- The hand lever of a lathe tool post. It turns a hub about a vertical axis.
- Datum: its seat on the hub, the floor of a spotface 16.5 mm across with a 0.5 mm radius in the corner, which leaves 15.5 mm flat. The seat lies 26 mm from the vertical axis, measured along the lever, which rises 15° outward.
- Hub: M14 x 1 hole square to the seat. The hole begins to open into the hub's bore 11.7 mm in, and nothing may enter that bore.
- Ball knob on the outer end: M10 thread 16.5 mm deep, flat neck 17.5 mm across, centre 18.5 mm beyond the neck, 38.1 mm diameter.
- The knob's centre must be at least 165 mm from the vertical axis, and its outside within 220 mm.
- A hard pull of 250 N at the knob, either way, many times a day.
- Wet with coolant and handled, so it must not rust.

Bending at the hub governs. I choose 42CrMo4 bright bar, bought hardened and tempered to 30 HRC, so it needs no heat treatment after turning. It is polished and plated against coolant.

The bar stays at its full 16 mm at the seat, which the shoulder nearly fills. Its edge is broken by 0.3 mm, which leaves a face 15.4 mm across, so it sits on the 15.5 mm flat and clears the corner radius. With 133 mm between shoulders, the knob's centre is (26 + 133 + 18.5) x cos 15° = 171 mm from the axis.

The M14 root is 11.5 mm long, so it ends inside the hub's wall. Behind its shoulder the neck is 12.6 mm: 250 x 151.5/196 = 193 MPa. That relief is round, to keep the peak down; I estimate about 390 MPa there, against a yield near 750. But the pull reverses many times a day, so fatigue decides. At 30 HRC the steel has a tensile strength near 950 MPa and a fatigue limit near 475 if polished, but only about 350 as turned, and less under plating. As turned, the relief would fall short, so it must be polished, and masked with the root thread when the lever is plated. That gives 475/390 = 1.2. Thread lock and the seated shoulder keep coolant from the bare root.

The last 59 mm taper to 13 mm, inside the knob's neck. The M10 end is 14 mm long, short of the knob's thread depth, so the shoulder seats. It also takes a stud driver for tightening the lever, and has a centre hole to support the bar while the taper is turned.

The model, in OpenSCAD:

```openscad
// Lever.

$fn = 96;

BREAK = 0.3;
LEVER_D = 16;
LEVER_END_D = 13;
LEVER_L = 133;
TAPER_L = 59;
// thread in the hub, with a round relief and thread lock
ROOT_M = 14;
ROOT_PITCH = 1;
ROOT_L = 11.5;
// takes a stud driver, which tightens the lever to 25 Nm, and then the knob
TIP_M = 10;
TIP_PITCH = 1.5;
TIP_L = 14;
CENTRE_DEPTH = 2.5;  // centre hole for turning the taper

// Diameter and width of the relief behind a thread.
function neck_d(m, pitch) = m - 1.4 * pitch;
function neck_w(pitch) = 1.5 * pitch;

root_d = neck_d(ROOT_M, ROOT_PITCH);
root_w = neck_w(ROOT_PITCH);
tip_d = neck_d(TIP_M, TIP_PITCH);
tip_w = neck_w(TIP_PITCH);

root_chamfer = (ROOT_M - root_d) / 2;
tip_chamfer = (TIP_M - tip_d) / 2;
end_z = LEVER_L + TIP_L;

// Round relief, from the thread's outside up to the lever's shoulder.
relief_start = 360 - acos((ROOT_M - root_d - root_w) / root_w);
relief_steps = 48;
relief = [
    for (i = [0 : relief_steps])
        let (a = relief_start + (90 - relief_start) * i / relief_steps)
        [(root_d + root_w) / 2 + root_w / 2 * cos(a),
         -root_w / 2 + root_w / 2 * sin(a)]
];

module lever() {
    rotate_extrude()
        polygon(concat(
            // root thread
            [
                [0, -ROOT_L],
                [ROOT_M / 2 - root_chamfer, -ROOT_L],
                [ROOT_M / 2, -ROOT_L + root_chamfer]
            ],
            relief,
            // lever and taper
            [
                [LEVER_D / 2 - BREAK, 0],
                [LEVER_D / 2, BREAK],
                [LEVER_D / 2, LEVER_L - TAPER_L],
                [LEVER_END_D / 2, LEVER_L]
            ],
            // tip thread and centre hole
            [
                [tip_d / 2, LEVER_L],
                [tip_d / 2, LEVER_L + tip_w],
                [TIP_M / 2, LEVER_L + tip_w],
                [TIP_M / 2, end_z - tip_chamfer],
                [TIP_M / 2 - tip_chamfer, end_z],
                [CENTRE_DEPTH * tan(30), end_z],
                [0, end_z - CENTRE_DEPTH]
            ]
        ));
}

lever();
```
